- Carries a 1:50 model truck crane; 60 mm wide; handled indoors; 10,000 a year.
- Datum: last axle (x, forward), centreline (y), table (z); mm.
- Axles: 2.5 wire, x 0, 28.5, 118, 147.5, z 13.25. Tyres 26.5 diameter, y 14.4–29.5 (rear pair), 22–29.5 (front).
- Outrigger beams: 5.1 × 9.3, centred x −30.6 ± 3.6 and 93.5 ± 3.6 (the left beam of each pair behind the right one), underside z 8.5; each reaches 54 inward from a 4.6 upright sleeve at y ±28, and slides 34 outward, until a stop lug on its top (3 wide, 1.1 high, 50.1–53.5 from the sleeve's axis) meets the frame. 12 N on one jack.
- Upper body: turns at x 37 on a 22 × 0.8 washer, top z 36.8; M4 screw, 70 N.
- Base plate below: 2.2 tapping screws at x −20.6, 103.2 (z 8.5), 14.25, 132.75 (z 11.65).
- Fittings: 2.2 studs, grip 1.5, deck z 30.5, at (143.3, 0), (169.3, 0), (132.7, ±7), (158.9, 18), (158.9, 25.6), (184.8, −25), (145.1, 21.5), (153.5, 21.5), (133, 20.5), (133, 24.1).
- Tank: studs, grip 1.3, at (60.4, −16), (67.9, −16), z 18.3.

Wheels, beams and upper body must all line up, so one zinc die casting holds them. It is a shell open underneath: the deck is 1.5 mm thick, which suits the studs' grip, and they can be peened from below. The die parts at the frame's lower edge, z 17, but steps up at the nose, which leans forward: to z 21 along the bumper and tow bar, and to the deck's edge on either side of them. A slide forms each side's arches and steps.

Axles drop into 2.9 mm slots from below, and the base plate shuts them. The arches have a 15.2 mm radius, about 2 mm outside the tyres.

Each outrigger box has two 5.55 mm channels side by side, with 1.65 mm of wall between them. They open to opposite sides, so each beam can run past the centreline and stay engaged when drawn out.

The ring has a 22.4 mm recess, 0.6 mm deep. The washer stands 0.2 mm proud, so the upper body never rubs on the painted rim. Below it, 1.7 mm of metal takes the screw's 70 N.

CAD program (FreeCAD, mm):

```python
"""Chassis."""

import math
import FreeCAD as App
import Part
from FreeCAD import Vector

SIDES = (-1, 1)  # right, left
DRAFT, CORE_DRAFT, CORE_R, WALL = 1, 1.5, 0.4, 1.5
SEAM, SEAM_DEPTH = 0.5, 0.25
STUD_HOLE = 2.45
TYRE_D = 26.5
AXLES, AXLE_Z = (0, 28.5, 118, 147.5), TYRE_D / 2
AXLE_D = 2.5
HALF, FRAME, FRAME_Z, DECK, GUARD_Z = 30, 13.5, 17, 30.5, 30
TAIL, TAIL_Z, NOSE = (-41, -31), 24.5, 192.5
FRONT_SIDE = [(100.8, FRAME_Z), (100.9, 20.5), (103.7, DECK), (NOSE, DECK), (189.8, 18.4), (171, 14.7), (160, 14.7), (160, FRAME_Z)]
REAR_SIDE = [(-16.4, FRAME_Z), (-16, GUARD_Z), (47.3, GUARD_Z), (48.5, FRAME_Z), (48.3, 14), (40, 14), (40, FRAME_Z)]
FRONT_WELL, REAR_WELL, NOSE_ROOM, ARCH_R = (102, 163), (-15.2, 46.3), (164.4, 187.7), 15.2
STEPS = [((163.2, 170.8), (22, 25.4)), ((163.2, 170.8), (16.3, 19.6)), ((42.6, 46.8), (22.8, 25.7)), ((44.7, 47.4), (15.2, 18)), ((-15.2, -11.6), (24.2, 27.7))]
SIDE_LAMP, HATCH_X, HATCH_HALF = ((-13.7, -12.3), (25.1, 26.9)), 186.3, 13
LOCKER, LOCKER_Z, LOCKER_DOOR = (55, 76.5), 14, ((62, 74.5), (15.5, 28))
BUMPER, TOW_X, TOW_Z = 14.5, 196, 21  # tow bar
SLEW_X, RING_R, RING_FLANGE_R, RING_Z, RING_PLATE = 37, 12.3, 14.3, 36.8, 2.5
THRUST_D, THRUST_T, THRUST_PROUD = 22, 0.8, 0.2
PLATE_Z = AXLE_Z - 1.6
BOXES, BOX_W, BOX_END, BOX_Z = (-30.6, 93.5), 16, 29.6, (8.5, 20.3)
BEAM_OFFSET = 3.6
BEAM_W = 5.1
BEAM_H = 9.3
BEAM_PLAY = 0.4
JACK_Y = 28
SLEEVE_D = 4.6
CHANNEL_W = 5.55
SCREWS = [(-20.6, BOX_Z[0]), (sum(AXLES[:2]) / 2, PLATE_Z), (103.2, BOX_Z[0]), (sum(AXLES[2:]) / 2, PLATE_Z)]  # ST2.2 tapping screws
SCREW_PILOT = 2  # cored, and 1.9 at the screw's tip
ENGINE_AT = (136.3, 0, DECK)
ENGINE_L = 40.5
ENGINE_STUDS = [(7, 0), (33, 0)]
REST_AT, REST_STUDS = (132.7, 0, DECK), [(0, -7), (0, 7)]
TANK_AT = (54.7, -21.3, 23.6)
TANK_STUDS, TANK_LUG = [(5.7, 5.3), (13.2, 5.3)], 1.3  # it stands on two lugs of the frame
POST_AT = (184.8, -25, DECK)
BATTERY_AT, BATTERY_STUDS = (149.3, 21.5, DECK), [(-4.2, 0), (4.2, 0)]
CLEANER_STUDS = [(0, 0), (3.6, 0)]
FRONT_CLEANER = App.Placement(Vector(133, 20.5, DECK), App.Rotation(Vector(0, 0, 1), 90))
DRIVER_AT = (157, 21.8, DECK)
CAB_STUDS = [(1.9, -3.8), (1.9, 3.8)]
SLEW_D = 4


def lean(height, angle=DRAFT):
    return abs(height) * math.tan(math.radians(angle))


def both(half):
    return (-half, half)


def about(middle, width):
    return (middle - width / 2, middle + width / 2)


def on(side, span):
    """A span of the left side, on the given side."""
    return tuple(sorted(side * v for v in span))


def block(x, y, z, draft=DRAFT, x1=None, y1=None):
    """A block over the spans x and y at z[0], drafted toward z[1]. x1, y1: its spans there, if it leans otherwise."""
    step = lean(z[1] - z[0], draft)
    x1, y1 = x1 or (x[0] + step, x[1] - step), y1 or (y[0] + step, y[1] - step)
    way = -1 if z[1] > z[0] else 1
    near, far = on(way, y)
    near1, far1 = on(way, y1)
    wedge = Part.makeWedge(x[0], -way * z[0], near, near1, x1[0], x[1], -way * z[1], far, far1, x1[1])
    return wedge.rotated(Vector(0, 0, 0), Vector(1, 0, 0), -90 * way)


def pocket(x, y, z, draft=CORE_DRAFT, **leans):
    """A cored pocket with rounded corners, open at z[0]."""
    core = block(x, y, z, draft, **leans)
    return core.makeFillet(CORE_R, [edge for edge in core.Edges if edge.BoundBox.ZMax > z[0] + 0.1])


def box(x, y, z):
    return Part.makeBox(x[1] - x[0], y[1] - y[0], z[1] - z[0], Vector(x[0], y[0], z[0]))


def plate(points, y):
    """A side view (x, z), extruded over the span y."""
    outline = [Vector(x, y[0], z) for x, z in points]
    return Part.Face(Part.makePolygon(outline + outline[:1])).extrude(Vector(0, y[1] - y[0], 0))


def web(points, x):
    """An end view (y, z), extruded over the span x."""
    outline = [Vector(x[0], y, z) for y, z in points]
    return Part.Face(Part.makePolygon(outline + outline[:1])).extrude(Vector(x[1] - x[0], 0, 0))


def rod(start, end, d, draft=0):
    """A round bar or hole, drafted toward its end."""
    start, r = Vector(*start), d / 2
    way = Vector(*end) - start
    if draft:
        return Part.makeCone(r, r - lean(way.Length, draft), way.Length, start, way)
    return Part.makeCylinder(r, way.Length, start, way)


def corners(x, z):
    return [(x[0], z[0]), (x[1], z[0]), (x[1], z[1]), (x[0], z[1])]


def seam(x, z, y):
    """Panel seams inside the frame x, z, in a side wall."""
    panel = corners((x[0] + SEAM, x[1] - SEAM), (z[0] + SEAM, z[1] - SEAM))
    return plate(corners(x, z), y).cut(plate(panel, y))


DECK_HOLES = [
    tuple(place.multVec(Vector(x, y, 0)))
    for place, studs in [
        (App.Placement(Vector(*ENGINE_AT), App.Rotation()), ENGINE_STUDS),
        (App.Placement(Vector(*REST_AT), App.Rotation()), REST_STUDS),
        (App.Placement(Vector(*DRIVER_AT), App.Rotation()), CAB_STUDS),
        (App.Placement(Vector(*POST_AT), App.Rotation()), [(0, 0)]),
        (App.Placement(Vector(*BATTERY_AT), App.Rotation()), BATTERY_STUDS),
        (FRONT_CLEANER, CLEANER_STUDS),
    ]
    for x, y in studs
]
TANK_HOLES = [(TANK_AT[0] + x, TANK_AT[1] + y, FRAME_Z + TANK_LUG) for x, y in TANK_STUDS]


def outrigger_box(x, top):
    """Its two channels open to opposite sides; a beam's stop lug runs up to the frame's wall."""
    inner, beam_top = FRAME - 1.4, BOX_Z[0] + BEAM_H + BEAM_PLAY
    channels = []
    for s in SIDES:
        middle = x - s * BEAM_OFFSET
        for y, z in (((-27.5, HALF + 1), beam_top), ((-27.5, inner), beam_top + 1), (both(inner), (top if middle < TAIL[1] else DECK) - WALL)):
            channels.append(block(about(middle, CHANNEL_W), on(s, y), (BOX_Z[0], z)))
        channels.append(box(about(middle, BEAM_W), on(s, (JACK_Y - SLEEVE_D / 2 - 0.2, HALF + 1)), (beam_top - 1, BOX_Z[1] + 1)))

    housing = []
    for z in BOX_Z:
        housing.append(block(about(x, BOX_W), both(BOX_END), (FRAME_Z, z), y1=both(BOX_END)))
    for s in SIDES:
        for rib in (x, x - s * (2 * BEAM_OFFSET - 0.1)):
            if top == DECK:
                housing.append(block(about(rib, 1.3), on(s, (21.4, BOX_END)), (BOX_Z[1], 24.8)))
            else:
                housing.append(web([(s * inner, BOX_Z[1]), (s * BOX_END, BOX_Z[1]), (s * BOX_END, 22), (s * inner, TAIL_Z - 0.1 if rib == x else 21)], about(rib, 1.3)))
        if top == DECK:
            gusset = web(
                [(s * y, z) for y, z in ((inner, BOX_Z[1]), (20.5, BOX_Z[1]), (20.5, BOX_Z[1] + 1), (FRAME - 0.3, DECK - 0.3), (inner, DECK - 0.3))],
                (x - BOX_W / 2 + 0.2, x + BOX_W / 2 + 2.5),
            ).cut(rod((x, s * 21.6, DECK), (x, s * 21.6, BOX_Z[1] - 1), BOX_W - 0.8, DRAFT))  # round recess, for looks; nothing sits in it
            housing += [
                gusset,
                block(about(x, BOX_W - 0.6), on(s, (21, 22.3)), (BOX_Z[1], 23)),
                block(about(x + s * 5.6, 3), on(s, (22, 28)), (BOX_Z[1], 24)),
            ]
        else:
            housing.append(block((TAIL[0] + 0.6, x - BOX_W / 2 + 1), on(s, (20, 24)), (FRAME_Z, BOX_Z[1] - 0.5)))  # tail lamps
    return housing[0].multiFuse(housing[1:]), channels[0].multiFuse(channels[1:])


roof, inner, skirt = DECK - WALL, FRAME - 1.6, HALF - 1.3
rim, seat, seat_r = RING_Z - THRUST_PROUD, RING_Z - THRUST_T, THRUST_D / 2 + 0.2
housings, channels = zip(*map(outrigger_box, BOXES, (TAIL_Z, DECK)))

profile = [
    Vector(SLEW_X + r, 0, z)
    for r, z in [(0, roof), (RING_FLANGE_R, roof), (RING_FLANGE_R, DECK + 1), (RING_R, DECK + 1), (RING_R - 0.1, rim), (seat_r + 0.1, rim), (seat_r, seat), (0, seat)]
]
ring = Part.Face(Part.makePolygon(profile + profile[:1])).revolve(Vector(SLEW_X, 0, 0), Vector(0, 0, 1), 360)
chassis = block((TAIL[1], FRONT_WELL[0] + 4), both(FRAME), (FRAME_Z, DECK))
for part in (
    block((TAIL[0], TAIL[1] + 2), both(FRAME), (FRAME_Z, TAIL_Z)),
    plate(FRONT_SIDE, both(HALF)),
    plate(REAR_SIDE, both(HALF)),
    block((REAR_WELL[1], LOCKER[1]), (inner, HALF), (FRAME_Z, GUARD_Z), y1=(inner, HALF)),
    block(LOCKER, (FRAME, HALF), (FRAME_Z, LOCKER_Z), y1=(FRAME, HALF)),
    ring,
):
    chassis = chassis.fuse(part)
for x, y, z in TANK_HOLES:
    chassis = chassis.fuse(block(about(x, 4.8), (y - 2.7, -FRAME + 0.5), (FRAME_Z, z)))
chassis = chassis.cut(box((REAR_WELL[0] - 3, FRONT_WELL[1] + 0.5), both(FRAME - 0.1), (10, FRAME_Z)))

# bumper, tow bar and lifting lugs
bumper = plate([(NOSE - 4, TOW_Z), (NOSE + 0.3, TOW_Z), (NOSE, DECK), (NOSE - 4, DECK)], both(BUMPER))
bumper = bumper.fuse(rod((TOW_X, 1 - BUMPER, TOW_Z), (TOW_X, BUMPER - 1, TOW_Z), 2))
for s in SIDES:
    bumper = bumper.fuse(
        plate([(NOSE - 1, TOW_Z), (TOW_X - 1.4, TOW_Z), (TOW_X - 1.3, TOW_Z - 1.3), (TOW_X + 1.4, TOW_Z - 1.3), (TOW_X + 1.4, TOW_Z + 1.3), (NOSE - 1, TOW_Z + 4)], on(s, (BUMPER - 2, BUMPER - 0.5)))
    ).fuse(
        plate([(NOSE - 3.4, DECK), (NOSE - 2.6, DECK + 2), (NOSE - 1, DECK + 2), (NOSE - 0.2, DECK)], on(s, (12.6, 14.2)))
    )
chassis = chassis.fuse(bumper)
for housing in housings:
    chassis = chassis.fuse(housing)

# cored from below
for channel in channels:
    chassis = chassis.cut(channel)
for s in SIDES:
    chassis = chassis.cut(pocket(FRONT_WELL, on(s, (FRAME - 0.3, skirt)), (12, roof), x1=(FRONT_WELL[0] + 3, FRONT_WELL[1] - 0.4)))
    chassis = chassis.cut(pocket(REAR_WELL, on(s, (FRAME - 0.3, skirt)), (12, GUARD_Z - 1.4)))
for x in ((BOXES[0] + BOX_W / 2, BOXES[1] - BOX_W / 2), (BOXES[1] + BOX_W / 2, FRONT_WELL[1])):
    chassis = chassis.cut(pocket(x, both(inner), (FRAME_Z, roof)))
chassis = (
    chassis.cut(pocket(NOSE_ROOM, both(skirt), (12, roof)))
    .cut(pocket((REAR_WELL[1] + 3, LOCKER[0]), (FRAME, HALF + 2), (12, GUARD_Z - 1.4)))
    .cut(pocket((LOCKER[0] + WALL, LOCKER[1] - WALL), (FRAME + 1.2, skirt), (12, GUARD_Z - 1.4)))
    .cut(rod((SLEW_X, 0, roof), (SLEW_X, 0, RING_Z - RING_PLATE), 2 * (RING_R - WALL), 2))
)

# wheel arches, steps and seams
recesses = [box(about(HATCH_X, SEAM), both(HATCH_HALF + SEAM / 2), (DECK - SEAM_DEPTH, DECK + 1))]
for s in SIDES:
    for rear, front in (AXLES[:2], AXLES[2:]):
        middle, top, bottom = (rear + front) / 2, AXLE_Z + ARCH_R, AXLE_Z - ARCH_R
        y = s * HALF - 2.2
        outline = [
            Part.LineSegment(Vector(rear, y, bottom), Vector(front, y, bottom)),
            Part.Arc(Vector(front, y, bottom), Vector(front + ARCH_R, y, AXLE_Z), Vector(front, y, top)),
            Part.LineSegment(Vector(front, y, top), Vector(rear, y, top)),
            Part.Arc(Vector(rear, y, top), Vector(rear - ARCH_R, y, AXLE_Z), Vector(rear, y, bottom)),
        ]
        arch = Part.Face(Part.Wire([curve.toShape() for curve in outline])).extrude(Vector(0, 4.4, 0))
        tip = 4.8 / 2 - lean(2.6, 30)
        tooth = plate([(middle - 2.4, top), (middle + 2.4, top), (middle + tip, top - 2.6), (middle - tip, top - 2.6)], about(s * HALF, 4.4))
        recesses.append(arch.cut(tooth))
    for x, z in STEPS:
        recesses.append(box(x, on(s, (HALF - 0.7, HALF + 1)), z))
    recesses.append(box((ENGINE_AT[0] + ENGINE_L, HATCH_X), about(s * HATCH_HALF, SEAM), (DECK - SEAM_DEPTH, DECK + 1)))
for recess in recesses:
    chassis = chassis.cut(recess)
for s in SIDES:
    chassis = chassis.fuse(box(SIDE_LAMP[0], on(s, (HALF - 0.8, HALF - 0.1)), SIDE_LAMP[1]))
chassis = chassis.cut(seam(*LOCKER_DOOR, (HALF - SEAM_DEPTH, HALF + 1)))

# axle lugs and screw posts
lugs = []
for x in AXLES:
    slot = box(about(x, AXLE_D + 0.4), both(FRAME), (PLATE_Z - 3, AXLE_Z + AXLE_D / 2 + 0.04))
    slot = slot.makeFillet(1.3, [edge for edge in slot.Edges if edge.BoundBox.YLength > 1])
    for s in SIDES:
        lugs.append(block(about(x, 8), on(s, (inner, FRAME - 0.2)), (FRAME_Z, PLATE_Z)).cut(slot))
for x, z in SCREWS:
    lugs.append(rod((x, 0, roof), (x, 0, z), 5.4, DRAFT))
for (x, z), middle in zip(SCREWS[::2], BOXES):
    lugs.append(block((middle + BOX_W / 2 - 0.8, x), both(2.1), (roof, z), 0.6))
chassis = chassis.multiFuse(lugs)

# holes
holes = [rod((SLEW_X, 0, DECK), (SLEW_X, 0, RING_Z), SLEW_D + 0.25)]
for x, z in SCREWS:
    holes.append(rod((x, 0, z), (x, 0, z + 6.2), SCREW_PILOT, 0.6))
for x, y, z in DECK_HOLES + TANK_HOLES:
    holes.append(rod((x, y, z), (x, y, z - WALL), STUD_HOLE))
chassis = chassis.cut(holes)

result = chassis.removeSplitter()
Part.show(result)
```
